Pesticide reaches a spinning spray disc from a ring-shaped chamber above it. This part closes the chamber and shares 15 L a minute evenly round the disc.

Datum: the shaft's axis and the chamber's lower face.
- The chamber is 23.5 mm high. At its lower face it is open between 13.5 and 30 mm diameter, and its body is 37 mm across.
- Two posts, 6.3 mm across, stand in it 9.5 mm either side of the axis. An M3 cap screw, its head 3 mm high, comes up through you into each.
- An 8 mm shaft turns in the middle at 12,000 rpm.
- The disc's hub begins 6 mm down. Its flange is 22 mm across.
- The disc's face is 16 mm down, and its vanes start at 36 mm diameter. Liquid must land between flange and vanes.
- The chamber is fed from one side only, midway between the posts, through a 7 mm bore that points at the shaft.
- Farm chemicals, some grit up to 0.3 mm.
- 4,000 a year.

To share the flow evenly from a chamber fed at one side, the holes must resist more than the chamber does. Sixteen holes of 2.2 mm have 61 mm² together, so 15 L a minute leaves them at 4.1 m/s. They are also seven times wider than the grit.

They sit on a 13.3 mm radius. That drops the liquid between 12.2 and 14.4 mm from the axis, outside the hub's flange and inside the vanes. The pattern is turned half a step, so the two holes nearest each post just miss it.

Half the flow has to pass the posts, through about 100 mm² in all, so it moves at 1.2 m/s there. That costs under a tenth of the jets' pressure. The feed is another matter: it comes in at 6.5 m/s, faster than the jets leave, and may favour some holes. So even sharing isn't proven yet. Before the mould is cut, a ring drilled from sheet must run in its chamber at 15 L a minute, and what each hole gives must be weighed. If they differ too much, the inlet needs a baffle.

The ring is a flat disc, 35 mm across and 2 mm thick, so with the screw heads it takes 5 of the 6 mm above the hub. A 10 mm bore leaves 1 mm round the shaft. I mould it in acetal, which takes up little water and holds small holes true. Pins in the mould form the jets, so nobody drills sixteen holes a piece.

CAD program (CadQuery, mm):

```python
"""Feed ring. Shuts the chamber from below; its jets wet the disc all round, inside the vanes.
z = 0 is the ring's underside; the chamber's lower face lies on its top, at z = 2."""

import cadquery as cq

NECK_D = 35
CLEAR = {2.5: 2.9, 3: 3.4, 4: 4.5, 5: 5.5, 6: 6.6, 8: 9}

SPRAY_MOTOR_SCREWS = [(0, -9.5), (0, 9.5)]
SHAFT_WAY = 9.4
JETS, JET_D, JET_R, FEED_RING_T = 16, 2.2, 13.3, 2  # 15 L a minute leave them at 4 m/s

result = (
    cq.Workplane("XY")
    .circle(NECK_D / 2)
    .extrude(FEED_RING_T)
    .faces(">Z")
    .workplane(origin=(0, 0, 0))
    .hole(SHAFT_WAY + 0.6)
    .pushPoints(SPRAY_MOTOR_SCREWS)
    .hole(CLEAR[3])
    .polarArray(JET_R, 180 / JETS, 360, JETS)
    .hole(JET_D)
)
```
